An action camera lies in a gimbal's cradle, and something has to hold it there from the front. The user loosens it to shift the camera sideways for balance.

Take the middle of the camera's height as datum, and depth from the pitch axis, plus toward the back. The camera is 41 high and its front face is at −15. The cradle offers two flat lugs at depth 6, one on each side, between 21 and 30 from the middle, each with an M2 thread at 26.5. They are 6.5 wide.

Foam behind the camera is 3 thick and should be squeezed to 2 when the part sits on its lugs. The lens and the power button beside it leave a free strip about 16 wide. The camera weighs 60 g, and landings multiply that by 9. Yearly need: 10,000.

A bent strip does the whole job: across the camera's front, down both sides and out onto the lugs. It is 6.5 wide, to match the lugs and pass between lens and button.

Its depth is fixed by geometry: 21 from the camera's front face to the lugs. Once the feet sit flat, the foam has its 2 mm, whatever the screws' torque. Loosening the screws frees the camera to slide.

In a landing the camera pulls with 5.3 N, half on each foot. From the strip's side to the edge of the screw's head is 3.65, so a thickness of 0.91 sees 2.65 x 3.65 / 0.9 mm³ = 11 MPa. Aluminium 5052-H32 bears that easily and bends without cracking round inside radii of one thickness. Holes of 2.4 give the M2 screws some play. A progressive die pierces, bends and cuts off the strip.

The part in CadQuery (millimetres):

```python
"""Camera band. In the camera's coordinates, centred across its width."""

import cadquery as cq

CLEAR_D = 2.4
CAMERA_Y = (-15, 12)
CAMERA_H = 41
BAND_W = 6.5
BAND_T = 0.91
BAND_FOOT_Y = 6
BAND_END = 30
BAND_SCREW_Z = 26.5

front, half, t = CAMERA_Y[0] - BAND_T, CAMERA_H / 2, BAND_T
band = (
    cq.Workplane("YZ", origin=(-BAND_W / 2, 0, 0))
    .polyline([
        (front, 0), (front + t, 0), (front + t, half), (BAND_FOOT_Y, half),
        (BAND_FOOT_Y, BAND_END), (BAND_FOOT_Y - t, BAND_END),
        (BAND_FOOT_Y - t, half + t), (front, half + t),
    ])
    .close()
    .extrude(BAND_W)
)
for y, z, r in (
    (front + t, half, t),
    (front, half + t, 2 * t),
    (BAND_FOOT_Y - t, half + t, t),
    (BAND_FOOT_Y, half, 2 * t),
):
    band = band.edges("|X").edges(cq.selectors.NearestToPointSelector((0, y, z))).fillet(r)
band = band.mirror("XY", union=True)

screws = (
    cq.Workplane("XZ")
    .pushPoints([(0, -BAND_SCREW_Z), (0, BAND_SCREW_Z)])
    .circle(CLEAR_D / 2)
    .extrude(-BAND_FOOT_Y)
)

result = band.cut(screws)
```
